Please design the cover over the electronics of a crop-spraying drone, 2,000 a year.

Datum: the top face of the metal deck, at the craft's centre, nose toward -x. The cover is held by M3 screws from above into nuts in the deck at (-146, ±46), (-74, ±120), (84, ±121) and (161, ±46). A foam seal, 3 mm thick and 7 mm wide, runs on the deck through these points and by (0, ±107); round each screw it widens to a ring, 16.4 mm across with a 10 mm hole. It wants 1 mm of squeeze. The deck's outline has its corners at (-157, ±56), (-82, ±131), (0, ±116.5), (91, ±132.5) and (172, ±51), and its edge, 1.5 mm thick, should be covered. Under it the four arms leave the body at 45°, in round collars whose tops lie 2.8 mm below the datum.

Units and cable loops rise up to 40 mm in the middle. Among them are radio and satellite receivers with built-in aerials. A camera pod, 100 mm wide and 42 mm high in the middle, is screwed to the nose 7.5 mm below the datum by two 2.9 mm screws at ±16 mm. It is open toward the nose, with a rim 2 mm thick that reaches 20 mm below the screws and 19 mm above them, or 22 mm over the middle 40 mm. Two leads, 3 and 2 mm thick, pass between them. Expect rain, strong sun and spray chemicals.

The aerials rule out metal, and years of sun favour ASA. At 2,000 a year an injection mould pays. It opens upward, so the sides lean 12° and the nose 2°, and the wall is about 2.2 mm.

The seal decides the inside. A rib, 1.1 mm thick at its tip, follows the foam and stops 2 mm above the deck, which gives the 1 mm squeeze. The eight screw wells reach down to the metal deck itself, so tightening harder cannot crush the foam further. Each well has a 2 mm floor for an M3 × 8 screw, and its 6 mm bore widens upward for draft.

The hem ends 2.5 mm below the deck's top face and hides the plate's edge. At the nose it drops to 28 mm below, which makes a face for the camera pod. The pod reaches from 27.5 mm below the deck to 14.5 mm above, so the roof starts high enough at the front to bring the face's upper edge about level with the pod's top, at most 14.8 mm above the deck. That leaves hardly any to spare, but the pod's upper rim, which begins 12.5 mm above the deck in the middle, lies against the face. With a face from 25.5 mm below to 11.5 mm above, the pod's lower wall would hang free, and at the top a slit of about 1 mm, 40 mm wide, would let rain run from the roof onto the camera. The pod's two 3.2 mm screw holes and 9 mm lead hole point forward, across the mould's pull, so they are drilled in a jig. The roof rises to about 59 mm and is ridged lengthwise; the cable loops clear it.

The model, in build123d:

```python
"""Canopy. Heights count from the ground: the brief's datum, the deck's top face, lies at z = 548.5 (DECK_Z). The nose points to -x."""

import math
from functools import cache
from build123d import *

ARM_Z = 522  # height of the arm tubes' axes
INSIDE_R = 1.2  # where the walls of a moulding meet
PLATE_T = 1.5
SEAT_H = 50
CEILING_Z = ARM_Z + SEAT_H / 2
DECK_Z = CEILING_Z + PLATE_T
CANOPY_HALF = [(-166, 52), (-83, 135), (0, 120), (92, 136), (176, 52)]
CANOPY_EDGE_Z, CANOPY_NOSE_Z, CANOPY_WALL, CANOPY_LEAN, NOSE_LEAN = 546, 520.5, 2.2, 12, 2  # the nose and the roof's front row make the face that backs the camera pod's rim
CANOPY_ROWS = [  # x, height of the valley, y and height of the ridge, of the shoulder and of the brim, height of the edge
    (-170, 563, 26, 563.4, 62, 563, 92, 562, 559), (-135, 573, 30, 574, 76, 572, 102, 569, 562),
    (-100, 588, 36, 590.5, 84, 586, 110, 573, 565), (-60, 598, 44, 602, 86, 597, 111, 570, 562),
    (-20, 602, 49, 607, 86, 601, 110, 566, 559), (20, 602, 51, 607, 84, 601, 108, 565, 558),
    (60, 598, 49, 602.5, 80, 597, 106, 566, 558), (100, 589, 44, 592, 74, 586, 100, 565, 557),
    (140, 575, 38, 576.5, 66, 573, 94, 562, 555), (186, 556, 32, 556.4, 60, 556, 90, 555, 553)]
RIB_HALF = [(-146, 46), (-74, 120), (0, 107), (84, 121), (161, 46)]  # sealing rib, with a screw at each outer corner
SEAL_T, SEAL_SQUEEZE = 3, 1
CAMERA_Z = 541
CAMERA_SCREW_Y = 16
ADD, CUT, KEEP = Mode.ADD, Mode.SUBTRACT, Mode.INTERSECT
SIDES = (-1, 1)


def tan(degrees):
    return math.tan(math.radians(degrees))


def both(half):
    """A whole outline, anticlockwise, from its +y half listed nose first."""
    return [(x, -y, *rest) for x, y, *rest in half] + half[::-1]


def inset(points, by):
    """An outline with its edges moved inward; by: one distance, or one for each edge."""
    flat = [Vector(*p[:2]) for p in points]
    edges = list(zip(flat, flat[1:] + flat[:1]))
    turn = math.copysign(1, sum(a.cross(b).Z for a, b in edges))
    normals = [Vector(0, 0, turn).cross(b - a).normalized() for a, b in edges]
    moves = by if isinstance(by, list) else [by] * len(flat)
    out = []
    for k, p in enumerate(flat):
        m, n, c, d = normals[k - 1], normals[k], moves[k - 1], moves[k]
        det = m.cross(n).Z
        out.append((p.X + (c * n.Y - d * m.Y) / det, p.Y + (d * m.X - c * n.X) / det, *points[k][2:]))
    return out


def outline(points, r=0):
    """A closed wire through corners (x, y) or (x, y, radius)."""
    flat, corners = [Vector(*p[:2]) for p in points], []
    for k, p in enumerate(flat):
        radius = points[k][2] if len(points[k]) > 2 else r
        a, b = (flat[k - 1] - p).normalized(), (flat[(k + 1) % len(flat)] - p).normalized()
        half = math.acos(a.dot(b)) / 2
        corners.append([p + a * radius / math.tan(half), p + (a + b).normalized() * radius * (1 / math.sin(half) - 1), p + b * radius / math.tan(half)] if radius else [p])
    edges = []
    for here, following in zip(corners, corners[1:] + corners[:1]):
        if len(here) > 1:
            edges.append(Edge.make_three_point_arc(*here))
        edges.append(Edge.make_line(here[-1], following[0]))
    return Wire(edges)


def blend(lower, z0, upper, z1, r=0, plane=Plane.XY, mode=ADD):
    """Straight walls from one outline to another."""
    return add(Solid.make_loft([plane.offset(z) * outline(points, r) for points, z in ((lower, z0), (upper, z1))], ruled=True), mode=mode)


def slab(points, z0, z1, draft=0, r=0, plane=Plane.XY, mode=ADD):
    """An outline extruded from z0 to z1, narrowing by the draft angle."""
    if draft:
        return blend(points, z0, inset(points, abs(z1 - z0) * tan(draft)), z1, r, plane, mode)
    return add(Solid.extrude(Face(plane.offset(z0) * outline(points, r)), plane.z_dir * (z1 - z0)), mode=mode)


def rod(a, b, d, draft=0, mode=ADD):
    """A round from a to b, narrowing by the draft angle."""
    way = Vector(b) - Vector(a)
    plane = Plane(a, z_dir=way)
    return add(Solid.make_cone(d / 2, d / 2 - way.length * tan(draft), way.length, plane) if draft else Solid.make_cylinder(d / 2, way.length, plane), mode=mode)


def posts(spots, z0, z1, d, draft=0, mode=ADD):
    with Locations(*[tuple(p[:2]) for p in spots]):
        rod((0, 0, z0), (0, 0, z1), d, draft, mode)


def holes(spots, z0, z1, d, draft=0):
    posts(spots, z0, z1, d, draft, CUT)


O = [(0, 0)]
SIDE_VIEW = Plane.XZ  # outlines in x and z, extruded along y


def mirrored(spots):
    return [(x, s * y) for x, y in spots for s in SIDES]


CANOPY_SCREWS = mirrored([p for p in RIB_HALF if p[0]])
CAMERA_SCREWS = [(s * CAMERA_SCREW_Y, 0) for s in SIDES]
NOSE = Location(Plane((CANOPY_HALF[0][0] + (CAMERA_Z - CANOPY_EDGE_Z) * tan(NOSE_LEAN), 0, CAMERA_Z), x_dir=(0, -1, 0), z_dir=(-1, 0, tan(NOSE_LEAN))))


@cache
def canopy_body(wall=0.0):
    """The canopy as a solid, or the room that lies a wall inside it."""
    sections = []
    for x, valley, ridge_y, ridge, shoulder_y, shoulder, brim_y, brim, edge in CANOPY_ROWS:
        half = [(ridge_y - 18, valley + 0.2), (ridge_y - 9, (valley + ridge) / 2), (ridge_y, ridge), ((ridge_y + shoulder_y) / 2, 0.6 * ridge + 0.4 * shoulder), (shoulder_y - 4, shoulder + 0.6),
                (shoulder_y + 4, 0.9 * shoulder + 0.1 * brim), (brim_y - 5, 0.14 * shoulder + 0.86 * brim), (brim_y + 4, brim), (brim_y + 20, 0.65 * brim + 0.35 * edge), (155, edge)]
        line = [Vector(x, y, z) for y, z in [(-y, z) for y, z in half[::-1]] + [(0, valley)] + half]
        line = [p + Vector(1, 0, 0).cross(line[max(k - 1, 0)] - line[min(k + 1, 20)]).normalized() * wall for k, p in enumerate(line)]
        steps = [0, 30, 40, 50, 66, 80, 89, 117, 127, 143, 168]
        top = Edge.make_spline(line, parameters=[-t for t in steps[:0:-1]] + steps)
        corners = [line[-1], Vector(x, 155, 500), Vector(x, -155, 500), line[0]]
        sections.append(Wire([top, *(Edge.make_line(p, q) for p, q in zip(corners, corners[1:]))]))
    leans = [CANOPY_LEAN] * 9 + [NOSE_LEAN]
    skirt = lambda z: inset(both(CANOPY_HALF), [wall + (z - CANOPY_EDGE_Z) * tan(a) for a in leans])
    with BuildPart() as body:
        add(Solid.make_loft(sections))
        blend(skirt(515), 515, skirt(612), 612, r=5 - wall, mode=KEEP)
        if wall:
            fillet(body.faces().sort_by(Axis.Z)[-1].edges(), INSIDE_R)
    return body.part


CANOPY_HEM = [(-200, CANOPY_NOSE_Z), (-163, CANOPY_NOSE_Z), (-128, CANOPY_EDGE_Z), (210, CANOPY_EDGE_Z), (210, 480), (-200, 480)]


@cache
def make_canopy(as_moulded=False):
    rib_z = DECK_Z + SEAL_T - SEAL_SQUEEZE
    with BuildPart() as fittings:  # sealing rib and screw wells
        slab(inset(both(RIB_HALF), -0.55), rib_z, 590, -0.55)
        slab(inset(both(RIB_HALF), 0.55), rib_z, 590, 0.55, mode=CUT)
        posts(CANOPY_SCREWS, DECK_Z, 590, 9.4, -1)
    with BuildPart() as room:
        add(canopy_body(CANOPY_WALL))
        add(fittings.part, mode=CUT)
    with BuildPart() as canopy:
        add(canopy_body())
        add(room.part, mode=CUT)
        slab(CANOPY_HEM, -160, 160, plane=SIDE_VIEW, mode=CUT)
        holes(CANOPY_SCREWS, DECK_Z + 2, 600, 6, -0.6)
        holes(CANOPY_SCREWS, DECK_Z, DECK_Z + 2, 3.4)
        if not as_moulded:
            with Locations(NOSE):
                holes(CAMERA_SCREWS, -3, 1, 3.2)
                holes(O, -3, 1, 9)
    return canopy.part


result = make_canopy()
```
